We need the runner under the starboard side of a 30 kg underwater vehicle. It takes the landing on concrete and rock, and a 65 mm battery tube lies on it and is slid out astern at every change.

Measure outward from the vehicle's centre plane, up from the ground, and aft from the front end of the frame's flange.
- Battery axis: 108 out, 45 up.
- Flange: 5 mm aluminium, 577 long. Its upper face slopes from 75.6 out, 29.1 up, to 100.5 out, 6.6 up.
- Four M4 threads, square to the flange, 96.5 out and 10.3 up, at 31, 271, 304 and 544 aft.
- The battery's clamps come down to 14 up, at 125 out; stay inboard of them.

Worst load is the whole vehicle on one runner, 300 N. It works in sea water and sun. 150 a year.

The runner has to slide, wear and cradle, and its section is the same all along. So it is an extruded HDPE profile, sawn to length and drilled in a jig. HDPE doesn't corrode, and lets the battery slide. It has to be a black grade, with about 2% of carbon black, as plain HDPE grows brittle in the sun.

The top is a trough of 32.5 mm radius about the battery's axis, which leaves 12.5 mm of plastic under the tube. The inner side lies on the flange and wraps round its edge with 0.3 mm of play, so the ground meets plastic before aluminium. The foot is 19.6 mm wide and 575 mm long. The outer face stands 120 mm out, 5 mm inside the clamps.

Both ends are sawn as ramps, 40° off the ground, so the runner rides over edges instead of catching. Astern the ramp starts 575 aft, 2 mm short of the flange's end, and at the height of the flange's bare corner, 2.9 mm up, the plastic reaches 1.5 mm past it. A 30° ramp from 566 aft would end at the same place on top, but that corner would hang 3.4 mm below it and catch.

Four countersunk M4 screws go in from the trough. The tops of their heads lie 2.5 mm above the flange, under 11 mm bores. That puts the inboard edge of a full 8.96 mm head 0.1 mm clear of the battery; at 2.7 mm it would stand 0.07 mm inside the trough and score the tube. The seats can't go deeper, as the head's cone is 2.48 mm high and would meet the flange. Once the battery is out, a worn runner comes off with these four screws.

The model, in FreeCAD:

```python
"""Starboard skid. x runs to port from the vehicle's centre plane, so this piece lies at negative x; y runs aft, with the flange's front end at -279;
z runs up from the ground."""

import math
import FreeCAD as App
import Part
from FreeCAD import Vector

AFT = Vector(0, 1, 0)
PORT = Vector(1, 0, 0)
CLEAR = {2.5: 2.9, 3: 3.4, 4: 4.5, 5: 5.5, 6: 6.6}  # ISO 273 medium
SINK = 2.24  # ISO 10642 head, in diameters
PLATE_IN, PLATE_T = 68, 5
PLATE_OUT = PLATE_IN + PLATE_T
KEEL_Z, KEEL_R, KEEL_ANGLE, KEEL_LEG, KEEL_Y = 35, 8, 48, 33.5, (-279, 298)  # the flange bent out under each battery
BATTERY_X = 108
BATTERY_Z = 45
BATTERY_D = 65
SKID_X, SKID_Y, SKID_RAMPS, SKID_BOLTS_Y, SKID_BOLT_LEG = 120, (-279, 296), (50, 50), (-248, -8, 25, 265), 28
SKID_HOLES, SKID_HOLE = [(-270, 10), (287, 10)], (4, 4)


def sin(degrees):
    return math.sin(math.radians(degrees))


def cos(degrees):
    return math.cos(math.radians(degrees))


def tan(degrees):
    return math.tan(math.radians(degrees))


def turn(points):
    """Revolves (radius, z) points about z."""
    corners = [Vector(r, 0, z) for r, z in points]
    face = Part.Face(Part.makePolygon(corners + corners[:1]))
    return face.revolve(Vector(0, 0, 0), Vector(0, 0, 1), 360)


def rounds(points, out, profile):
    """A (radius, depth) profile revolved at each point, going in against the direction out."""
    tool = turn([(r, -depth) for r, depth in profile])
    rotation = App.Rotation(Vector(0, 0, 1), out)
    return [tool.transformed(App.Placement(p, rotation).toMatrix()) for p in points]


def blind(points, out, d, depth):
    """Drilled holes that end in the drill's point; each point is a mouth and out the way out of it."""
    return rounds(points, out, [(0, -0.5), (d / 2, -0.5), (d / 2, depth), (0, depth + d / 2 / tan(59))])


def keel_point(leg, under=0.0):
    """(x, z) on the keel flange, leg beyond its bend and so far under its upper face."""
    r = KEEL_R + under
    return (PLATE_OUT + KEEL_R - r * cos(KEEL_ANGLE) + leg * sin(KEEL_ANGLE), KEEL_Z - r * sin(KEEL_ANGLE) - leg * cos(KEEL_ANGLE))


KEEL_OUT = Vector(cos(KEEL_ANGLE), 0, sin(KEEL_ANGLE))


def skid_section(y):
    """The section, at y, of the strip that lies on the keel flange and cradles a battery."""
    cradle, heel, toe = BATTERY_D / 2, keel_point(KEEL_LEG + 0.3, PLATE_T), keel_point(SKID_BOLT_LEG - 7)
    lean = math.degrees(math.atan2(toe[1] - BATTERY_Z, toe[0] - BATTERY_X))
    points = [(SKID_X, 0), (heel[0] + heel[1] * tan(KEEL_ANGLE), 0), heel, keel_point(KEEL_LEG + 0.3), toe,
              (BATTERY_X + cradle * cos(lean), BATTERY_Z + cradle * sin(lean))]
    corners = [Vector(x, y, z) for x, z in points]
    bottom = Vector(BATTERY_X, y, BATTERY_Z - cradle)
    end = Vector(SKID_X, y, BATTERY_Z - math.sqrt(cradle**2 - (SKID_X - BATTERY_X) ** 2))
    edges = [Part.LineSegment(a, b).toShape() for a, b in zip(corners, corners[1:])]
    edges.append(Part.Arc(corners[-1], bottom, end).toShape())
    edges.append(Part.LineSegment(end, corners[0]).toShape())
    return Part.Face(Part.Wire(edges))


SKID_SEAT, SKID_BORE = 2.5, (11, 7)  # the screw heads' tops above the keel flange; diameter and depth of the drilled holes over them


def make_port_skid():
    skid = skid_section(KEEL_Y[0] - 50).extrude(AFT * (KEEL_Y[1] - KEEL_Y[0] + 100))

    # the ends ramp up from the ground
    (front, back), (front_ramp, back_ramp) = SKID_Y, SKID_RAMPS
    low, high = -10, 30
    side = [Vector(0, front - low * tan(front_ramp), low), Vector(0, back + low * tan(back_ramp), low),
            Vector(0, back + high * tan(back_ramp), high), Vector(0, front - high * tan(front_ramp), high)]
    skid = skid.common(Part.Face(Part.makePolygon(side + side[:1])).extrude(PORT * (SKID_X + 10)))

    # screw seats: drilled bore, countersink and clearance hole
    (x, z), r, head, hole = keel_point(SKID_BOLT_LEG, -SKID_SEAT), SKID_BORE[0] / 2, 4 * SINK / 2, CLEAR[4] / 2
    seats = [Vector(x, y, z) for y in SKID_BOLTS_Y]
    tools = rounds(seats, KEEL_OUT, [(0, -SKID_BORE[1]), (r, -SKID_BORE[1]), (r, (head - r) / tan(59)), (head, 0),
                                     (hole, head - hole), (hole, SKID_SEAT + 1), (0, SKID_SEAT + 1)])
    tools += blind([Vector(SKID_X, y, z) for y, z in SKID_HOLES], PORT, *SKID_HOLE)
    return skid.cut(tools).removeSplitter()


piece = make_port_skid()

result = piece.mirror(Vector(0, 0, 0), Vector(1, 0, 0))
Part.show(result)
```
